Our robot drives on wet greenhouse concrete and turns on the spot, so its two road wheels need a tread that grips and survives scrubbing. The aluminium hub's rim is 220 mm in diameter and 42 mm wide, with a 1 mm chamfer on each edge and no flanges. The shaft runs 125 mm above the floor, which fixes the finished wheel at 250 mm.

Normal wheel load is 330 N. With the whole laden robot on its drive wheels it could reach 1,500 N. Peak torque is 80 N m in both directions. The tread must not creep round the rim. 100 a year.

Grip on wet concrete and resistance to scrubbing point to natural rubber. A plain ring needs only a simple compression mould, which 100 a year can bear.

The ring is 42 mm wide, like the rim, and is moulded with a 217 mm bore and 247 mm outside, which makes the rubber 15 mm thick. A 220.1 mm bore would on paper leave 0.05 mm all round for adhesive. But a moulded rubber bore of this size varies by about 1 mm either way, so such a ring could stand 0.55 mm off the rim, too far for a sound bond. At 217 mm even the largest bore, 218 mm, is 2 mm smaller than the rim: every ring stretches on to the rim, presses on the adhesive and ends up at about 250 mm.

Bonding prevents creep. At 80 N m the rim force is 80 / 0.11 = 727 N. Spread over the 40 mm between the rim's chamfers, or 27,600 mm², that is only 0.026 MPa of shear, so no ribs or grooves are needed.

Both outer edges have a 5 mm radius, because a sharp edge would be the first to tear when the wheel turns on the spot.

The part in build123d (millimetres):

```python
"""Tyre."""

from build123d import *

WHEEL_D = 250
WHEEL_WIDTH = 42
RIM_D = 220
STRETCH = 3  # the ring is moulded so much smaller, and stretched on to the rim


def turned(*outline):
    """The half section of a round piece, from (diameter, z) corners."""
    with BuildSketch(Plane.XZ) as section:
        with BuildLine():
            Polyline([(d / 2, z) for d, z in outline], close=True)
        make_face()
    return section.sketch


bore = RIM_D - STRETCH
outside = WHEEL_D - STRETCH
width = WHEEL_WIDTH
corner = 5

with BuildPart() as tyre:
    revolve(turned((bore, 0), (outside, 0), (outside, width), (bore, width)), Axis.Z)
    fillet(tyre.edges().filter_by(GeomType.CIRCLE).group_by(SortBy.RADIUS)[-1], corner)

result = tyre.part
```
